A gearmotor drives the front axle of a chain conveyor through one pair of spur gears. Design the gear on the axle.

- Pinion: module 1.5, 24 teeth, 20 degrees, hardened steel, its teeth from x = 0 to 12. Its axis lies 40.5 mm from the axle's.
- The pinion turns at 52 rpm; the axle should turn at about 42.
- Axle: 12 mm, ground, hardened, with a flat 1 mm deep from x = -10 to 0.
- A bearing bush begins at x = 25, and a plate stands 41 mm from the axle's axis.
- Torque: 8 N m when the conveyor stalls, in either direction.
- The gears run open, with a little grease, a few minutes an hour.
- The gear must come off the axle again for repair.
- Quantity: 100 a year.

The centre distance fixes the teeth: 2 × 40.5 / 1.5 − 24 = 30. The axle then turns at 52 × 24 / 30 = 42 rpm, as wanted.

At stall the tooth force is 8 N m / 22.5 mm = 356 N. On a 12 mm face, matching the pinion, bending is 356 / (12 × 1.5 × 0.36) = 55 MPa. Wear matters more, because the pair runs open against a hardened pinion. So the gear is C45 with induction-hardened teeth, hobbed from a turned blank and blackened. The teeth are thinned by 0.15 mm for backlash.

A hub of 26 mm diameter reaches 10 mm back over the axle's flat. Its wall is 7 mm thick and holds an M5 set screw that bears on the flat, so the gear comes off with a hex key. The bore is 12.02 mm, a close sliding fit. The tip diameter of 48 mm stays 17 mm clear of the plate.

CAD program (CadQuery, mm):

```python
"""Axle gear. The axle lies along z, which is the brief's x; the set screw's hole points along this program's +x."""

import math
import cadquery as cq

AXLE_D = 12
MODULE = 1.5
WHEEL_TEETH = 30
GEAR_FACE = 12
GEAR_HUB = (26, 10)
BACKLASH = 0.15

teeth = WHEEL_TEETH
bore = AXLE_D + 0.02

pitch_r = MODULE * teeth / 2
base, root, tip = pitch_r * math.cos(math.radians(20)), pitch_r - 1.25 * MODULE, pitch_r + MODULE


def involute(r):
    angle = math.acos(min(base / r, 1))
    return math.tan(angle) - angle


def polar(r, angle):
    return r * math.cos(angle), r * math.sin(angle)


def flank(r, middle, side):
    angle = middle + side * ((math.pi * MODULE / 2 - BACKLASH) / (2 * pitch_r) + involute(pitch_r) - involute(r))
    return polar(r, angle)


radii = [root + (tip - root) * k / 5 for k in range(6)]
hub_d, hub = GEAR_HUB

gear = cq.Workplane("XY").moveTo(*flank(root, 0, -1))
for k in range(teeth):
    middle, following = math.tau * k / teeth, math.tau * (k + 1) / teeth
    gear = (
        gear.spline([flank(r, middle, -1) for r in radii[1:]], includeCurrent=True)
        .threePointArc(polar(tip, middle), flank(tip, middle, 1))
        .spline([flank(r, middle, 1) for r in reversed(radii[:-1])], includeCurrent=True)
        .threePointArc(polar(root, (middle + following) / 2), flank(root, following, -1))
    )
gear = gear.close().extrude(GEAR_FACE)

# The hub, with a chamfered end and a 1 mm fillet where it meets the gear
hub_body = (
    cq.Workplane("XZ")
    .moveTo(0, -hub)
    .lineTo(hub_d / 2 - 0.5, -hub)
    .lineTo(hub_d / 2, 0.5 - hub)
    .lineTo(hub_d / 2, -1)
    .tangentArcPoint((1, 1))
    .lineTo(hub_d / 2 + 2, 0)
    .lineTo(hub_d / 2 + 2, 1)
    .lineTo(0, 1)
    .close()
    .revolve(360, (0, 0, 0), (0, 1, 0))
)

set_screw = cq.Workplane("YZ", origin=(0, 0, -hub / 2)).circle(5 / 2).extrude(hub_d)

result = gear.union(hub_body).faces("<Z").workplane().hole(bore).cut(set_screw)
```
